One wall of a robot's equipment cabinet must come out by hand, to give access to a control box. The opening is 690 mm wide between posts and 462 mm high between two rails, each with a slot 8.2 mm wide and 9 mm deep facing the opening. Two 6.35 mm bars lie on the lower slot's floor, 250 mm to either side of the middle, for the wall to stand on. An M6 screw comes down through the upper rail, 20 mm right of the middle as seen from outside, and ends 3 mm above the slot's mouth. With it in place the wall must stay put; with it out, no tool may be needed. Two acrylic pulls, 40 mm wide, are glued to the wall's outer face as a hold for the fingers, 17 mm above the lower rail and 250 mm to either side of the middle. The cabinet stands indoors and its walls are white. 100 a year.

Lifting out works by uneven laps. The panel, 688.4 x 469.6 mm, reaches 5 mm into the upper slot but only 2.65 mm into the lower one. Raised by 3 mm, its foot is free and swings outward, while the top still has 1 mm of room.

The lock is a notch in the top edge, 6.6 mm wide and 2.5 mm deep. The screw's tip stands in it and stops the panel after 0.5 mm of lift.

White acrylic 8 mm thick is stiff enough to handle as one sheet of about 3 kg, and a laser cuts it cleanly. Sheet thickness varies, so a rim 10 mm wide is routed from the inside to 7.5 mm, which slides in the 8.2 mm slots. At the sides 0.8 mm of air lets the sheet grow.

The part in CadQuery (millimetres):

```python
"""Left panel. The way to the control box: with the M6 screw in the upper rail out, it is raised 3 mm and its foot swings clear of the lower rail.

x runs along the wall from its middle, to the right as seen from outside; y is the height above the room's floor, with the lower rail's top at 435; z points outward from the middle of the sheet.
"""

import cadquery as cq

CLEAR = {2: 2.2, 2.5: 2.9, 3: 3.4, 4: 4.5, 5: 5.5, 6: 6.6, 8: 9, 12: 13}
DECK_Z = 930
SHEET = 3.04
CABINET_L = 750
CABINET_W = 460
PROFILE = 30
SLOT_DEPTH = 9
POST_Y = (CABINET_W - PROFILE) / 2
INNER_L = CABINET_L - 2 * PROFILE
POST_TOP = DECK_Z - SHEET
TOP_RAIL_Z = POST_TOP - PROFILE / 2
SIDE_RAIL_Z = 420
PANEL_T = 8
TONGUE_T = 7.5
TONGUE_W = 10
SILL = 6.35
HATCH_LAP = 5
HATCH_LOCK = (20, -POST_Y)


def rebate(panel, width, height, center):
    """Thins a panel's rim to the tongue, from the inside."""
    rim = (
        cq.Workplane("XY", origin=(*center, -PANEL_T / 2))
        .rect(width, height)
        .rect(width - 2 * TONGUE_W, height - 2 * TONGUE_W)
        .extrude(PANEL_T - TONGUE_T)
    )
    return panel.cut(rim)


low, high = SIDE_RAIL_Z + PROFILE / 2 - SLOT_DEPTH + SILL, TOP_RAIL_Z - PROFILE / 2 + HATCH_LAP
width, height = INNER_L - 1.6, high - low
center = (0, (low + high) / 2)

panel = (
    cq.Workplane("XY")
    .center(*center)
    .box(width, height, PANEL_T)
    .cut(cq.Workplane("XY").center(HATCH_LOCK[0], high).box(CLEAR[6], HATCH_LAP, PANEL_T))
)

result = rebate(panel, width, height, center)
```
